Round the turning spindle of a robot's screwdriver runs a sprung sleeve that carries a screw finder at its tip. It slides back as the screw goes in. Heights count from the shoulder inside the tool's nose, upward positive.

- Guide bore in the nose: 11.1 mm, from -3.5 to 0. Above it the room is 22 mm wide.
- Rest position: on the shoulder. Travel 8 mm up, ended by the inner ring of a ball bearing at height 16.5 (10 mm bore, 13.8 mm outside).
- Spindle: steel, 8.92 mm, down to -45.5, 300 rpm. A bit with a 6.3 mm hexagon continues below.
- Return spring: 21.2 mm outside, 19.4 mm inside, 15 mm long at rest, pushing down from the bearing.
- Finder: M9 x 0.5, 5 mm long, seating at -75.
- Must enter pockets 13 mm wide.
- A magnet in the spindle holds the screw; the sleeve must not draw it aside.

Brass answers two needs at once: it runs well on a steel spindle and is not magnetic, so the screw stays on the bit. The sleeve is turned from C360 bar and nickel-plated outside, where it slides in the nose.

The outside is 11 mm, which leaves 1 mm a side in the pocket. A greased 9 mm bore, reamed to 64 mm from the top, guides the sleeve on the spindle and leaves a 1 mm wall. Below it the bore narrows to 8.5 mm, the core of the finder's M9 x 0.5 thread.

At the top a flange 21.5 mm across and 1.5 mm thick rests on the shoulder and carries the spring. A 13 mm collar rises through the spring to height 8.5. It meets the bearing's inner ring after exactly 8 mm, which leaves 7 mm for the spring.

CAD program (FreeCAD, mm):

```python
"""Bit sleeve. z points up, and the shoulder in the nose, from which the brief counts, lies at z = -200.5 (SLEEVE_SEAT)."""

import FreeCAD as App
import Part
from FreeCAD import Vector

EDGE = 0.3  # lead-in on every turned edge
PITCH = {2: 0.4, 2.5: 0.45, 3: 0.5, 4: 0.7, 5: 0.8, 6: 1, 8: 1, 9: 0.5, 12: 1}  # M8, M9 and M12 are fine threads; the finder has M9
SLEEVE_R = 5.5
SPINDLE_R = 4.5
SPINDLE_END = -246
NOSE_BALL_Z = -184
SLEEVE_SEAT = -200.5
SLEEVE_FLANGE = 1.5
SLEEVE_TRAVEL = 8
SLEEVE_END = -275.5
FINDER_THREAD = (9, 5)
SPRING_R = 10.6


def broken(points, edge=EDGE):
    """An anticlockwise (r, z) outline with a lead-in on each square outside corner; a third number gives that corner's own."""
    out = []
    for before, corner, after in zip(points[-1:] + points, points, points[1:] + points[:1]):
        here = Vector(corner[0], corner[1], 0)
        back = Vector(before[0], before[1], 0) - here
        on = Vector(after[0], after[1], 0) - here
        size = min(corner[2] if len(corner) > 2 else edge, 0.4 * back.Length, 0.4 * on.Length)
        back.normalize()
        on.normalize()
        if corner[0] > 0 and size > 0.05 and on.cross(back).z > 0.99:
            out += [here + back * size, here + on * size]
        else:
            out.append(here)
    return [(round(p.x, 4), round(p.y, 4)) for p in out]


def half_section(outline):
    points = [Vector(r, 0, z) for r, z in outline]
    return Part.Face(Part.makePolygon(points + points[:1]))


def turned(outline, holes):
    piece = half_section(outline).revolve(Vector(0, 0, 0), Vector(0, 0, 1), 360)
    for hole in holes:
        piece = piece.cut(hole)
    return piece.removeSplitter()


SPINDLE_HEAD_R = 6.5
SLEEVE_TOP = NOSE_BALL_Z - SLEEVE_TRAVEL


def sleeve_outline():
    seat, core = SLEEVE_SEAT + SLEEVE_FLANGE, (FINDER_THREAD[0] - PITCH[FINDER_THREAD[0]]) / 2
    return broken([(core, SLEEVE_END, 0), (SLEEVE_R, SLEEVE_END, 0.1), (SLEEVE_R, SLEEVE_SEAT), (SPRING_R + 0.15, SLEEVE_SEAT), (SPRING_R + 0.15, seat, 0.1),
                   (SPINDLE_HEAD_R, seat), (SPINDLE_HEAD_R, SLEEVE_TOP), (core, SLEEVE_TOP, 0.55)])


def sleeve_holes():
    """The greased bore that runs on the spindle, and the finder's thread."""
    d, length = FINDER_THREAD
    depth = NOSE_BALL_Z - SPINDLE_END + 2
    return [Part.makeCylinder(SPINDLE_R, depth + 1, Vector(0, 0, SLEEVE_TOP - depth)),
            Part.makeCylinder(d / 2, length + 2, Vector(0, 0, SLEEVE_END - 1))]


result = turned(sleeve_outline(), sleeve_holes())
Part.show(result)
```
